In a small toy's gearbox, the last gear turns the steel half-axle that carries a wheel. Positions are measured outward from a shoulder on that axle.
- Axle: 2.5 mm up to the shoulder, then 2 mm and knurled. The gear goes on from the outer end.
- The gear room's outer wall is 2.2 mm from the shoulder, and the axle floats 0.1 mm each way.
- Driving gear: acetal, 12 teeth, module 0.3, 20° pressure angle, shift +0.3, centres 7.2 mm. It covers at least the first 1.8 mm from the shoulder.
- Reduction 3:1.
- Room round the axis: 6.1 mm radius.
- Torque: 7.8 mN m with the wheel held by a paw, in either direction. The gear must not slip on the axle.
- Yearly need: 200,000, two per toy.

Three times 12 gives 36 teeth, and with module 0.3 that fits the 7.2 mm centres. The profile shift of -0.3 balances the driving gear's. Tips come to 11.3 mm across, so they clear the room's wall by about 0.4 mm.

The gear is moulded in PA6. It takes a press fit on a knurl without cracking, and runs against acetal as an unlike material. The bore is 1.98 mm on the 2 mm knurled seat, and the shoulder sets the depth, so the press needs no gauge.

Stalled, a tooth carries 7.8/5.4 = 1.44 N, which a 1.7 mm face takes easily. A hub 4.4 mm across stands 0.2 mm beyond the teeth. If the axle drifts outward, the hub is nearest the wall and the teeth stay clear of it; 0.3 mm remains in the middle position.

The part in CadQuery (millimetres):

```python
"""Axle gear."""

import math
import cadquery as cq

HUB_D = 4.4
MODULE, BACKLASH, SHIFT = 0.3, 0.03, 0.3
AXLE_TEETH = 36
ADDENDUM, DEDENDUM = 1.2, 1.5  # in modules
ON_KNURL = 0.01
AXLE_GEAR_FACE = 1.7
THRUST = 0.2
AXLE_D = 2


def turned(*profile):
    """A solid of revolution about z from (radius, z) corners."""
    return cq.Workplane("XZ").polyline(profile).close().revolve(360, (0, 0, 0), (0, 1, 0))


def gear(teeth, shift, face):
    """Involute teeth of 20 degrees, one of them on +x."""
    pressure, pitch = math.radians(20), MODULE * teeth / 2
    base, root, tip = pitch * math.cos(pressure), pitch + MODULE * (shift - DEDENDUM), pitch + MODULE * (shift + ADDENDUM)
    involute = lambda angle: math.tan(angle) - angle
    thick = MODULE * (math.pi / 2 + 2 * shift * math.tan(pressure)) - BACKLASH
    half = lambda r: thick / pitch / 2 + involute(pressure) - involute(math.acos(min(base / r, 1)))
    start = max(base, root)

    def at(r, way, k):
        angle = 2 * math.pi * k / teeth + way * half(r)
        return r * math.cos(angle), r * math.sin(angle)

    outline = cq.Workplane("XY").moveTo(*at(root, -1, 0))
    for k in range(teeth):
        if k > 0:
            outline = outline.lineTo(*at(root, -1, k))
        if start > root:
            outline = outline.lineTo(*at(start, -1, k))
        outline = (
            outline.threePointArc(at((start + tip) / 2, -1, k), at(tip, -1, k))
            .lineTo(*at(tip, 1, k))
            .threePointArc(at((start + tip) / 2, 1, k), at(start, 1, k))
        )
        if start > root:
            outline = outline.lineTo(*at(root, 1, k))
    return outline.close().extrude(face)


def gear_bore(d, length):
    return turned((0, 0), (d / 2 + 0.1, 0), (d / 2, 0.2), (d / 2, length), (0, length))


hub = cq.Workplane("XY").circle(HUB_D / 2).extrude(AXLE_GEAR_FACE + THRUST)
wheel = (
    gear(AXLE_TEETH, -SHIFT, AXLE_GEAR_FACE)
    .union(hub)
    .cut(gear_bore(AXLE_D * (1 - ON_KNURL), AXLE_GEAR_FACE + THRUST))
)

result = wheel
```
